The wooden sweep handle of a brace spins on a bent steel rod. A collar at each end keeps it from sliding into the bends.

- Rod: 13 mm across. Its bends have a 19.5 mm centreline radius.
- The collar goes on after the rod is bent and finished, so it has to travel round one or more bends to its place.
- There it must be fixed for good, with no mark on the rod beyond it.
- Handle end: 27 mm across, with a 13.5 mm bore. It turns against the collar with about 0.25 mm of gap.
- From the handle's end to the start of the bend there is at least 10.4 mm of straight rod.
- The user's fingers slide over it, so no sharp edges.
- Outdoor use, wiped with oil.
- Two per brace: 10,000 a year.

A straight bore jams on a bend. At the full 10 mm length it would need about 1.0 mm of play on this rod, too much to close neatly. So only a neck 3.5 mm long grips the rod. That needs just 0.12 mm to pass, and a blank with 0.6 mm goes round easily. Behind the neck the collar is hollow, opening to 19 mm at the handle's side.

Once in place, the neck is swaged tight on the rod. This asks for a soft steel, C10C, and a thin wall: the neck tapers to 1 mm at its end. Collars are turned, tumbled and browned before fitting.

The outside falls from 22 mm at the handle to 15 mm at the bend, so fingers slide off it smoothly, and both rims have 0.5 mm radii. With the gap, the 10 mm length fits the straight.

The model, in CadQuery:

```python
"""Ferrule. As swaged; with a wider bore, the blank."""

import math
import cadquery as cq

ROD_D = 13
FERRULE_L = 10
FERRULE_D = 22
FERRULE_END_D = 15
FERRULE_NECK = 3.5
FERRULE_MOUTH = 19
FERRULE_GRIP = 0.02

bore = ROD_D - FERRULE_GRIP

end = math.sqrt(FERRULE_END_D ** 2 + bore ** 2 - ROD_D ** 2)
rims = [(FERRULE_D / 2, 0), (end / 2, FERRULE_L)]
ferrule = (
    cq.Workplane("XZ")
    .polyline([
        *rims,
        (bore / 2, FERRULE_L),
        (bore / 2, FERRULE_L - FERRULE_NECK),
        (FERRULE_MOUTH / 2, 0),
    ])
    .close()
    .revolve(360, (0, 0, 0), (0, 1, 0))
)

# Circles by radius: bore, end rim, mouth, outer rim
end_rim = cq.selectors.RadiusNthSelector(1)
outer_rim = cq.selectors.RadiusNthSelector(3)
result = ferrule.edges(end_rim + outer_rim).fillet(0.5)
```
